A small bevel gear is wanted for the knuckle of a robot finger, where it turns the outer link. Measure along the knuckle's axis from its crossing with the pinion's axis, at 90°.

- Pinion: 12 teeth, module 0.6, 20° pressure angle, stub addendum 0.85 modules, face width 1.8 mm. The knuckle must turn at two thirds of its speed.
- Shaft: hexagon 4.82 across flats, corners turned to Ø5.1, ending at 5.08. The gear must slip on, because the shaft is pushed through it during assembly.
- The outer link's boss, Ø6.9, ends at 3.1. A bearing starts at 5.33, with a shim of about 0.2 mm before it that bears on the inner ring, up to Ø6.2.
- The bearing's fixed ear starts at 5.6.
- Peak torque 0.36 N m, both ways, 100,000 times, without oil or grease: the teeth run dry on solid lubricant.
- Yearly need: 30.

Two thirds of a 12-tooth pinion's speed means 18 teeth. The peak gives 0.36 / 0.00465 = 77 N at the mean radius, on dry teeth of module 0.6, so the steel is 16MnCr5 with case-hardened teeth.

Only 2 mm is free along the shaft, between the link's boss at 3.1 and the shim at 5.13. The front is dished: the teeth reach forward past the boss's end, while the hub starts at 3.1. The tips measure Ø11.4. Behind the teeth a Ø6.8 collar carries the thrust into the shim, and keeps the turning rim 1.3 mm off the ear.

A hexagon drives better than a key on so short a seat. It is 4.86 across flats, which leaves 0.04 mm for slipping on and for retaining compound. Its corners are rounded by 1.3 mm to follow the shaft's turned ones, and this keeps about 1 mm of metal under the teeth.

The part in build123d (millimetres):

```python
"""IP wheel."""

from functools import cache
from math import acos, atan2, ceil, cos, hypot, pi, radians, sin, tan
from typing import NamedTuple
from build123d import *

INCH = 25.4
SLIP = 0.04  # off a spigot that locates; on a seat that is bonded with retaining compound
PRESS = 0.02  # off a hole that holds a pin or a drawn cup; on a shaft's hexagon
SHIM, PRELOAD_SHIM = 0.2, 0.3  # nominal; each shim is chosen at assembly, in steps of 0.02


class Bevel(NamedTuple):
    """A straight bevel gear about z with its cone apex at the origin and a tooth gap on +x."""

    module: float
    teeth: int
    mate: int
    face: float
    backlash: float
    land: float = 0  # width of a gap's flat floor, where the roots are rounded up from it to the flanks

    @property
    def cone(self):
        return atan2(self.teeth, self.mate)

    @property
    def reach(self):
        return self.module * hypot(self.teeth, self.mate) / 2

    @property
    def toe(self):
        return 1 - self.face / self.reach

    def point(self, height, scale=1.0):
        """(r, z) at a height in modules above the pitch cone; scale is 1 at the heel."""
        h = height * self.module
        return scale * (self.reach * sin(self.cone) + h * cos(self.cone)), scale * (self.reach * cos(self.cone) - h * sin(self.cone))

    def on_end(self, z, scale=1.0):
        """Where the teeth's end cone passes z."""
        return (scale * self.reach - z * cos(self.cone)) / sin(self.cone), z

    @property
    def front(self):
        return ceil(self.point(-DEDENDUM, self.toe)[1] * 10 + 0.4) / 10

    @property
    def back(self):
        return ceil(self.point(-DEDENDUM)[1] * 10 + 0.4) / 10

    def rim(self, dished=True):
        """The blank's outline over the teeth, from the front face to the back."""
        return [self.on_end(self.front, self.toe)] * dished + [self.point(ADDENDUM, self.toe), self.point(ADDENDUM), self.on_end(self.back)]

    def flank(self, count=3):
        """(half gap, height in modules) at the heel: the root corner, then the involute from its base circle outward."""
        pitch = self.reach * tan(self.cone)
        base, root, top = pitch * cos(PRESSURE), pitch - DEDENDUM * self.module, pitch + (ADDENDUM + 0.15) * self.module
        start = max(base, root + 0.2 * self.module)
        spots = []
        for r in [root] + [start + (top - start) * k / (count - 1) for k in range(count)]:
            roll = acos(min(base / r, 1))
            half = (pi * self.module + self.backlash) / (4 * pitch) + tan(roll) - roll - tan(PRESSURE) + PRESSURE
            spots.append((r * sin(half), (r * cos(half) - pitch) / self.module))
        return spots


PRESSURE, ADDENDUM, DEDENDUM = radians(20), 0.85, 1.15  # stub teeth, free of undercut
IP_WHEEL = Bevel(0.6, 18, 12, 1.8, 0.05)
FINGER_BEARING = (3 / 16 * INCH, 3 / 8 * INCH, INCH / 8)  # R166ZZ, shielded, 272 N static
BORE_EDGE = 0.2
HEXAGON = 4.8
WHEEL_HEXAGON = HEXAGON + PRESS + SLIP
EAR_THICK = 2.9
PRELOAD = 0.12
PAIR_SLEEVE = (1.2, 1.8)
SQUEEZE = 0.2


class Joint(NamedTuple):
    gap: float  # centre plane to an ear
    corners: float  # across the shaft's hexagon
    rounded: float  # radius in the corners of the hubs' hexagons
    collar: float
    entry: float  # centre plane to the leads' sleeve
    sleeve: tuple
    bend: float  # radius of the leads' turn into the bore
    loop: float  # radius of their bends outside
    tuck: float = 0  # their loop starts so far inside the liner, to clear the next finger
    bearing: tuple = FINGER_BEARING  # the one beside the wheel
    shim: float = SHIM  # between the wheel and that bearing
    hub: float = 0  # the wheel's seat runs on by so much toward it

    @property
    def face(self):
        """Centre plane to an ear's outside."""
        return self.gap + EAR_THICK

    @property
    def fixed(self):
        """Centre plane to the bearing beside the wheel."""
        return self.wheel_back + self.shim

    @property
    def thrust(self):
        """Centre plane to the thrust plate, and to the shaft's right end."""
        return self.fixed + self.bearing[2]

    @property
    def sprung(self):
        """Centre plane to the other bearing."""
        return self.face - FINGER_BEARING[2] + PRELOAD

    @property
    def wheel_back(self):
        return self.face - FINGER_BEARING[2] - SHIM + self.hub

    @property
    def shoulder(self):
        """Centre plane to the collar's outer face."""
        return self.sprung - PRELOAD_SHIM

    @property
    def mouth(self):
        """Centre plane to the shaft's left end."""
        return self.face + PRELOAD

    @property
    def entry_d(self):
        return self.sleeve[1] - SQUEEZE

    @property
    def bore_end(self):
        """Centre plane to where the wider bore ends."""
        return self.entry - self.entry_d / 2 - BORE_EDGE


IP = Joint(5.6, 5.1, 1.3, 6.8, 3.5, PAIR_SLEEVE, 1.9, 2.1)


def outline(points, plane=Plane.XY, rounded=0.0):
    with BuildSketch(plane) as sketch:
        with BuildLine():
            Polyline(*points, close=True)
        make_face()
        if rounded:
            fillet(sketch.vertices(), rounded)
    return sketch.sketch


def turned(points):
    revolve(outline(points, Plane.XZ), Axis.Z)


def hexagon(across, plane, rounded=0.0):
    with BuildSketch(plane) as sketch:
        RegularPolygon(across / 2, 6, major_radius=False)
        if rounded:
            fillet(sketch.vertices(), rounded)
    return sketch.sketch


def cut_teeth(gear):
    def section(scale):
        def spot(half, height):
            r, z = gear.point(height, scale)
            return Vector(r, half * scale, z)

        a, b = ([spot(s * half, height) for half, height in gear.flank()] for s in (1, -1))
        wire = Wire([Edge.make_line(b[0], a[0]), Edge.make_line(a[0], a[1]), Edge.make_three_point_arc(*a[1:]),
                     Edge.make_line(a[3], b[3]), Edge.make_three_point_arc(*b[:0:-1]), Edge.make_line(b[1], b[0])])
        return wire.fillet_2d(a[0].Y - gear.land / 2, wire.vertices().sort_by(Axis.X)[:2]) if gear.land else wire

    gap = Solid.make_loft([section(0.72 * gear.toe), section(1.03)], ruled=True)
    with PolarLocations(0, gear.teeth):
        add(gap, mode=Mode.SUBTRACT)


IP_WHEEL_PROFILE = [(0, IP_WHEEL.front), *IP_WHEEL.rim(), (IP.collar / 2, IP_WHEEL.back), (IP.collar / 2, IP.wheel_back), (0, IP.wheel_back)]


def wheel(gear, profile, joint):
    """From the teeth's toe outward, the rim over the hexagon's corners is 1.2 tooth depths or more."""
    with BuildPart() as part:
        turned(profile)
        cut_teeth(gear)
        extrude(hexagon(WHEEL_HEXAGON, Plane.XY, joint.rounded), joint.wheel_back, mode=Mode.SUBTRACT)
    return part.part


@cache
def make_ip_wheel():
    return wheel(IP_WHEEL, IP_WHEEL_PROFILE, IP)


result = make_ip_wheel()
```
